- Closes the top of a rack-mounted 13.56 MHz power generator, and must conduct to the case along both sides and the rear.
- Datum: middle of the front edge, x right, y to the rear, in mm.
- Seats: one level plane, 440 wide over the side walls and 407 from front panel to rear face.
- M3 nuts under the seats at x ±209, y 33, 141, 249, 357; at (−146, 111), (20, 305) and (±63, 396).
- A 0.2 kg air guide hangs from this part by M3 nuts at x 172, y 162, 264, 366.
- A safety switch's roller at (−98.5, 127) must be held down level with the seats.
- Only 2.5 of height is free above the seats, because another unit sits there.
- The whole generator may weigh 10 kg; this part should stay near 1 kg.
- Taken off for service by hand; 300 a year.

With 2.5 mm above the seats, screw heads can't stand proud. I make a flat sheet 2 mm thick, 440 × 407 mm, with 15 countersunk holes. Each countersink is 6.3 mm wide and 1.45 mm deep, which leaves 0.55 mm of straight hole under the head.

Aluminium 5052 keeps it to 440 × 407 × 2 mm × 2.68 g/cm³ = 0.96 kg. Steel of this thickness would weigh 2.8 kg.

There are no folded edges. The case already has a level seat along both sides and the rear, and the screws pull the sheet onto it. The front edge only meets the front panel. A flat sheet also holds the switch's roller at seat height without a separate tongue.

It is punched on a turret, which needs no tool of its own at 300 a year. Its edges are brushed to a 0.2 mm break for the hands that lift it off. A conversion coat keeps the underside conductive where it meets the case.

The model, in CadQuery:

```python
"""Cover. The origin is the middle of the underside, 203.5 mm behind the brief's datum; x right, y to the rear, z up."""

import cadquery as cq

M3_CLEAR = 3.4
SINK_D = 6.3
PANEL_T = 3
CASE_W, CASE_BACK = 440, 410
T = 2
SEAM = 11
EDGE_BREAK = 0.2  # brushed onto the cut edges that a hand meets
BULKHEAD_Y, PARTITION_X = 125, 31
COVER_Y = (PANEL_T + CASE_BACK) / 2
COVER_WALL = {s: [(s * (CASE_W / 2 - SEAM), 36 + 108 * k) for k in range(4)] for s in (1, -1)}
COVER_BAFFLE = [(172, 165 + 102 * k) for k in range(3)]
COVER_BULKHEAD = [(-146, BULKHEAD_Y - SEAM)]
COVER_PARTITION = [(PARTITION_X - SEAM, 308)]
COVER_REAR = [(x, CASE_BACK - SEAM) for x in (-63, 63)]
COVER_SCREWS = COVER_WALL[1] + COVER_WALL[-1] + COVER_BULKHEAD + COVER_PARTITION + COVER_REAR

brushed = True

cover = cq.Workplane("XY").box(CASE_W, CASE_BACK - PANEL_T, T, centered=(True, True, False))
if brushed:
    cover = cover.edges().chamfer(EDGE_BREAK)

# The screws' y counts from the front panel's outer face, PANEL_T ahead of the sheet's front edge
cover = (
    cover.copyWorkplane(cq.Workplane("XY", origin=(0, -COVER_Y, T)))
    .pushPoints(COVER_SCREWS + COVER_BAFFLE)
    .cskHole(M3_CLEAR, SINK_D, 90)
)

result = cover
```
